A toy tank's spring gun is closed from two halves, cemented at y 0; this right half also holds the firing gear. From the trunnion axis, (forward,left,up) in mm: this side's 6 mm trunnion lies in a 2.6 mm cradle from y −41.65, with a 2 mm O-ring inside; a 20 x 58 mm shell drops in at x −77 to −15 and leaves at x 130. A 20.2 mm square striker comes in from behind and runs 30 mm, its spring seated at x −120 and pushing with up to 7 N; its side lug lands on a 7 x 5 x 4 mm buffer ahead of x −68, and its bar, centred on y −18.7, z 5, tapers from 4.6 x 6 mm at the lug to 3 x 4.4 mm at x 15, where a 4 mm horn from below pushes it back to x −12 and tends to lift it. A sear turns on an upright 2 mm pin at (−54,−16.5), with a 4.6 mm spring at (−25.5,−6) in x and z. The other half's three 2 mm pegs reach 2.4 mm into this one at (−21,−15), (−115,15) and (110,13.6) in x and z; 100,000 yearly.

Split along the bore, the gun can be moulded in high-impact polystyrene with nearly everything drawn sideways, and the halves cement well. Walls are 1.6 mm.

From 26 mm ahead of the trunnions the shell runs on the edges of ribs instead of a full tube. The muzzle's bore is 21 mm, 1 mm over the shell. The breech is open at the back, so the striker slides in before the other half closes it.

Slots in the breech's wall let the lug and the sear's hook through, and a rib outside bridges the slot. A small stop holds the buffer. Two lugs, whose holes a slide forms, carry the sear's pin, and a peg holds its spring.

The horn both pushes and lifts the bar. A hook beside the bar's window therefore reaches over it: it takes the upward thrust and keeps the bar in line with the horn. A notch in the underside lets the horn follow. The trunnion is moulded on, with a pilot hole for a screw that keeps the gun's cradle against its O-ring.

The part in CadQuery (millimetres):

```python
"""Right gun half. Carries the sear, the striker's buffer and the guide for its bar."""

import math
import cadquery as cq

WALL = 1.6
DRAFT = 1
FINE_DRAFT = 0.6  # deep walls, ribs and hubs
SHUT_OFF = 3.5  # the sides of notches, where steel shuts on steel
PILOT = 2.3  # for ISO 7049 ST2.9 tapping screws
LONG_SCREW = 9.5
O_RING_GAP = 1.65
PLAY = 0.3
LEAD_IN = 0.4
SLEEVE_X0, SLEEVE_Y, MANTLET_R = -14, 40, 29
SHIELD_X, SHIELD_Y, SHIELD_Z = 27, 45.5, 31
MANTLET_X, MANTLET_Y = 38, 42
MUZZLE_X, STUB_R0, STUB_R1, STUB_RINGS = 130, 21.5, 17, 9
BORE, BREECH_X = 21, -120
BREECH_Y = BORE / 2 + WALL
LOADING_PORT, HOPPER_Z = (-77, -15), 19
GUN_PINS = [(-21, -15), (BREECH_X + 5, 15), (110, 13.6)]
TRUNNION_D, CRADLE_T = 6, 2.6
CRADLE_Y = SLEEVE_Y + O_RING_GAP
STRIKER_SHOULDER = -58
LUG_X = -68
LUG_Z0 = 3.5
LUG_Z1 = 7.5
BAR_GUIDE, BAR_GUIDE_Y = (-18.5, SLEEVE_X0 + 1, 2.5, 7.7), -20.7  # the bar runs under this hook (x, z) and inside its lip
BAR_WINDOW, HORN_NOTCH, RIGHT_RAILS_X = (-7.5, -13.5, 17), (24, -23.5), 26
BUFFER_L = 7
BUFFER_GIVE = 4
SEAR_X, SEAR_Y, SEAR_Z0, SEAR_Z1 = -54, -16.5, -10, -2
SEAR_PIN_Z = SEAR_Z0 - 2.2
GROOVED_PIN_D = 2
HOOK_X = STRIKER_SHOULDER - 24
SEAR_SPRING_AT, SEAR_PEG_L = (-25.5, -6), 9


def oblong(x0, x1, y0, y1, radius=0, corners=None):
    """A rectangle between limits; the radius rounds the selected corners, or all of them."""
    sketch = cq.Sketch().push([((x0 + x1) / 2, (y0 + y1) / 2)]).rect(x1 - x0, y1 - y0).reset()
    if radius:
        sketch = sketch.vertices(corners).fillet(radius).reset()
    return sketch


def across(sketch, y0, y1, draft=0):
    """A side view (x, z) extruded along y, narrowing on its way by the draft."""
    return cq.Workplane("XZ", origin=(0, y0, 0)).placeSketch(sketch).extrude(y0 - y1, taper=draft)


def notch(x0, x1, z0, z1, y0, y1):
    """A cutter that has the given size at y0 and widens toward y1 by the shut-off angle."""
    grown = abs(y1 - y0) * math.tan(math.radians(SHUT_OFF))
    return across(oblong(x0 - grown, x1 + grown, z0 - grown, z1 + grown), y1, y0, SHUT_OFF)


def pad(x0, x1, y0, y1, z0, z1):
    return cq.Workplane("XY", origin=(x0, y0, z0)).box(x1 - x0, y1 - y0, z1 - z0, centered=False)


def peg_y(d, x, z, root, tip, draft=0):
    """A round post along y, d across at its tip and thicker toward its root."""
    grown = abs(tip - root) * math.tan(math.radians(draft))
    return across(cq.Sketch().push([(x, z)]).circle(d / 2 + grown).reset(), root, tip, draft)


def spaced(a, b, count):
    """Even steps from a to b."""
    return [a + (b - a) * k / (count - 1) for k in range(count)]


def stub(less):
    """Outside, the stub falls in rings from its root to its mouth."""
    x0 = MANTLET_X + 15
    if less:
        points = [(x0, 0), (x0, STUB_R0 - less - 0.3), (MUZZLE_X - less, STUB_R1 - less), (MUZZLE_X - less, 0)]
    else:
        xs = spaced(MANTLET_X + MANTLET_R, MUZZLE_X, STUB_RINGS + 1)
        rs = spaced(STUB_R0 - 0.6, STUB_R1, STUB_RINGS + 1)
        rings = [p for x, r in zip(xs[:-1], rs) for p in ((x, r + 0.15), (x + 0.4, r - 0.15))]
        points = [(x0, 0), (x0, STUB_R0), *rings, (MUZZLE_X, STUB_R1), (MUZZLE_X, 0)]
    body = cq.Workplane("XZ").polyline(points).close().revolve(360, (0, 0, 0), (1, 0, 0))
    if not less:
        body = body.faces(">X").edges().fillet(0.8)
    return body.intersect(across(oblong(0, MUZZLE_X - less, -30, 30), 0, -30, FINE_DRAFT))


def gun_mass(less):
    """Sleeve, mantlet drum, stub and breech on the right of the bore; with `less`, the room in them."""
    r, half = MANTLET_R - less, BREECH_Y - less
    drum = (
        across(oblong(SHIELD_X + 0.5, MANTLET_X + r, -r, r, r - 0.5, ">X"), 0, less - MANTLET_Y, DRAFT)
        .faces("<Y").edges().filter(lambda e: e.Center().x > SHIELD_X + 3)
        .fillet(4 - less)
    )
    return (
        across(oblong(SLEEVE_X0 + less, SHIELD_X + 3, -r, r, 15 - less, "<X"), 0, less - SLEEVE_Y, DRAFT)
        .union(drum)
        .union(across(oblong(BREECH_X - WALL + less, SLEEVE_X0 + 4, -half - 0.1, half + 0.1), 0, -half, FINE_DRAFT))
        .union(stub(less))
    )


def loading_port():
    return across(oblong(*LOADING_PORT, 0, HOPPER_Z + 2), 0, -BORE / 2, 3)


def trunnion_pilot():
    """The screw's hole along the trunnion, with a lead-in at its mouth."""
    mouth, r = -CRADLE_Y - CRADLE_T, PILOT / 2
    bottom = mouth + LONG_SCREW
    return (
        cq.Workplane("XY")
        .polyline([(0, mouth), (r + LEAD_IN, mouth), (r, mouth + LEAD_IN), (r, bottom), (0, bottom)])
        .close()
        .revolve(360, (0, 0, 0), (0, 1, 0))
    )


def gun_half(rails_x):
    rail = (BORE / 2) / math.sqrt(2)
    room = gun_mass(1)

    half = gun_mass(0)
    half = half.union(across(oblong(SHIELD_X - 0.6, SHIELD_X + 2.4, -SHIELD_Z, SHIELD_Z), 0, -SHIELD_Y, FINE_DRAFT))
    half = half.union(across(oblong(SHIELD_X + 1, MANTLET_X + 12, -14, 14, 13.5, ">X"), 1 - MANTLET_Y, -MANTLET_Y - 1.8, 20))
    # keeps a dropped shell from rolling off the breech
    half = half.union(across(oblong(LOADING_PORT[0] - 1.4, SLEEVE_X0 + 1.5, BORE / 2, HOPPER_Z), 0, -BREECH_Y, FINE_DRAFT))
    half = half.union(peg_y(TRUNNION_D, 0, 0, 1 - SLEEVE_Y, -CRADLE_Y - CRADLE_T))
    for s in (1, -1):  # the shield's bolts
        half = half.union(peg_y(2.4, SHIELD_X + 2.2, s * (SHIELD_Z - 5), 6 - MANTLET_Y, 0.8 - SHIELD_Y, DRAFT))
    for x, z in GUN_PINS[:2]:
        half = half.union(across(oblong(x - 3.2, x + 3.2, z - 3.2, z + 3.2, 1.5), 0, -2.8))

    half = half.cut(gun_mass(WALL))
    half = half.cut(cq.Workplane("YZ", origin=(MUZZLE_X - 3, 0, 0)).circle(BORE / 2).extrude(4))
    half = half.cut(loading_port())

    for s in (1, -1):  # the shell runs on the edges of four ribs
        z0, z1 = sorted((s * rail, s * (rail + 2.2)))
        half = half.union(across(oblong(rails_x, MUZZLE_X + 2, z0, z1), -MANTLET_Y, -rail, FINE_DRAFT).intersect(room))
    half = half.union(peg_y(TRUNNION_D, 0, 0, 1 - SLEEVE_Y, 6.5 - SLEEVE_Y, FINE_DRAFT))
    pin_x = GUN_PINS[2][0]
    half = half.union(across(oblong(pin_x - 2.2, pin_x + 2.2, 11.4, 19), 0, -12, DRAFT).intersect(room))
    return half.cut(trunnion_pilot())


def breech_windows():
    """For the striker's lug and the sear's hook."""
    return [pad(BREECH_X - WALL, LUG_X + BUFFER_GIVE, -BREECH_Y - 1, -9, LUG_Z0 - PLAY, LUG_Z1 + PLAY),
            pad(HOOK_X - 1, HOOK_X + 5.5, -BREECH_Y - 1, -9, SEAR_Z0 - PLAY, SEAR_Z1 + PLAY)]


def bar_window():
    """The striker's bar enters the sleeve here, and the cocking lever's horn follows it out."""
    x, y, z = BAR_WINDOW
    return notch(SLEEVE_X0 - 2, x, -MANTLET_R - 6, z, y, -SLEEVE_Y - 20)


def bar_guide():
    """A hook beside the bar's window. It takes the horn's thrust upward, and keeps the bar's end in line with the horn."""
    x0, x1, low, _ = BAR_GUIDE
    return across(oblong(x0, x1, low, BORE / 2 + 0.1), 0.5 - BREECH_Y, BAR_GUIDE_Y - WALL, FINE_DRAFT)


def bar_guide_room():
    """The bar's way under the hook, open through the breech's wall."""
    x0, x1, low, high = BAR_GUIDE
    return notch(x0, x1 + 1, low, high, BAR_GUIDE_Y, -9)


def breech_mouth():
    """The right half is open at the back, where the striker slides in; the left half's end wall closes it."""
    return notch(BREECH_X - 5, BREECH_X + 0.1, -BREECH_Y - 2, BREECH_Y + 2, 0, -SLEEVE_Y)


def horn_notch():
    x, y = HORN_NOTCH
    return across(oblong(BAR_WINDOW[0] - 1.5, x, -MANTLET_R - 4, -20), 0, y, SHUT_OFF)


def sear_pin_hole():
    return cq.Workplane("XY", origin=(SEAR_X, SEAR_Y, -40)).circle(GROOVED_PIN_D / 2).extrude(SEAR_Z1 + 3 + 40)


half = gun_half(RIGHT_RAILS_X).cut(bar_window()).cut(horn_notch()).cut(breech_mouth())

for z in (SEAR_PIN_Z, SEAR_Z1 + 0.2):
    half = half.union(across(oblong(SEAR_X - 4, SEAR_X + 4, z, z + 2), 0.5 - BREECH_Y, SEAR_Y - 3.5, FINE_DRAFT))
half = half.union(peg_y(3.2, *SEAR_SPRING_AT, 0.5 - BREECH_Y, -BREECH_Y - SEAR_PEG_L, DRAFT))
half = half.union(bar_guide())
half = half.union(pad(LUG_X + BUFFER_L, LUG_X + BUFFER_L + 3.5, -BREECH_Y - 3.4, 0.5 - BREECH_Y, LUG_Z0 - 0.8, LUG_Z1 + 1.5))
# the rib bridges the slot and the loading port
half = half.union(across(oblong(BREECH_X + 2, SLEEVE_X0 + 1, LUG_Z1 + 0.8, BORE / 2 + 0.1), 0.5 - BREECH_Y, -BREECH_Y - 3.4, FINE_DRAFT))

for cutter in (*breech_windows(), bar_guide_room(), sear_pin_hole()):
    half = half.cut(cutter)
for (x, z), d in zip(GUN_PINS, (2.7, 2.7, 2.2)):
    half = half.cut(peg_y(d, x, z, 0, -2.8))

result = half
```
